Three feelers in an arrester base rise when their plug is spent or missing. One part must turn the rise of any of them into a press on a single microswitch.

Datum: the part's pivot axis, which runs along y.

- Bearings: open-topped slots 3.2 mm wide, y ±13.9 to ±15.5. A rib 1.7 mm above the axis closes them.
- Feelers: at x −18, y −12, 0 and 12. Each has a 3.6 mm stem above a collar of 8 mm diameter, whose top lies at z −1.3 and is flat to 6 mm diameter. It can rise 1.7 mm under a spent plug and 1.9 mm with none; its spring still gives 2.8 N at 1.2 mm and 1.6 N at 1.7 mm.
- Switch plunger: x 23.5, y −11.3, top at z 12. Needs about 1 mm downward and 0.75 N.
- Between the axis and x 15, the PEN sockets leave only a lane from y −8.8 to −3.2.
- Quantity: 20,000 a year.

Any one feeler must be enough, so a common bar spans all three. It is 27 mm wide and 1.9 mm thick, thinning by its draft to 1.6 mm at y 13.5, and its edge at x −15.8 lies over the three collars while clearing their stems by 0.4 mm.

At rest it stands 0.25 to 0.36 mm above the collars, so small differences between sound plugs don't reach the switch. A risen collar bears on the tilted bar at x −15, with the rim of its flat top. The lever ratio is 23.5 / 15 = 1.57, so the switch asks about 1.2 N of the feeler.

The feeler at y 12 sets the height of the bar's underside, z −1.1. Feeler and plunger both push the rocker up, so its journals first rise 0.2 mm to the ribs. The draft adds 0.16 mm to the gap above that collar and 0.05 mm to the one under the finger. For 1.0 mm at the plunger the feeler must rise 0.36 + 0.2 + (1.0 + 0.2 + 0.05) / 1.57 = 1.36 mm, where its spring gives about 2.4 N, and under a spent plug it has 1.7 mm. A 1.6 mm bar centred on the axis, with its underside at z −0.8, would ask 1.66 mm and leave no travel to spare. A sound plug's feeler still has about 0.6 mm before the plunger moves.

A single arm, 2 mm wide, runs through the lane between the sockets, rises beyond them and carries a finger sideways over the plunger.

PBT-GF30 insulates the signal side from the sockets and is stiff enough for a twisting bar this thin. The 3 mm journals are moulded on, so the part drops in without a pin.

The model, in OpenSCAD:

```openscad
// Rocker. Common to the three feelers; its finger presses the switch

$fn = 96;

DRAFT = 0.5;
ROCKER = [8, 11];
PLUNGER = [31.5, 23];

x = PLUNGER[0] - ROCKER[0];
z = PLUNGER[1] - ROCKER[1];

function inset(length) = length > 3 ? length * tan(DRAFT) : 0;

function arc(centre, r, from, to, steps = 24) =
    [for (i = [0 : steps]) let (a = from + (to - from) * i / steps)
        centre + r * [cos(a), sin(a)]];

// Places a shape at start on the y axis, its z toward the end.
module along_y(start, end, at = [0, 0]) {
    translate([at[0], start, at[1]])
        rotate([end > start ? -90 : 90, 0, 0])
            children();
}

// A rectangle in x and z, extruded along y; it narrows toward the end.
module bar(x0, x1, z0, z1, start, end) {
    length = abs(end - start);
    size = [x1 - x0, z1 - z0];
    narrow = 2 * inset(length);
    along_y(start, end, [(x0 + x1) / 2, (z0 + z1) / 2])
        linear_extrude(height = length,
                       scale = [(size[0] - narrow) / size[0], (size[1] - narrow) / size[1]])
            square(size, center = true);
}

// A round bar on the y axis; it narrows toward the end.
module shaft(d, start, end) {
    length = abs(end - start);
    along_y(start, end)
        cylinder(h = length, r1 = d / 2, r2 = d / 2 - inset(length));
}

module arm() {
    along_y(-5, -7)
        linear_extrude(height = 2)
            polygon(concat(
                [[0, -1.5]],
                arc([18.2 - 2, -1.5 + 2], 2, -90, 0),
                [[18.2, z + 1], [15.7, z + 1]],
                arc([15.7 - 1, 1.5 + 1], 1, 0, -90),
                [[0, 1.5]]
            ));
}

union() {
    for (end = [-13.5, 13.5]) {
        bar(-15.8, 0, -1.1, 0.8, -6, end);  // low, to save the feelers travel
        shaft(3.8, -6, end);
    }

    // Pivot pins, one through the shaft
    rotate([90, 0, 0])
        cylinder(h = 2 * 15.6, d = 3, center = true);

    arm();

    // Finger
    for (end = [-12.8, -5])
        bar(15.7, x + 1.2, z, z + 2, -6, end);
}
```
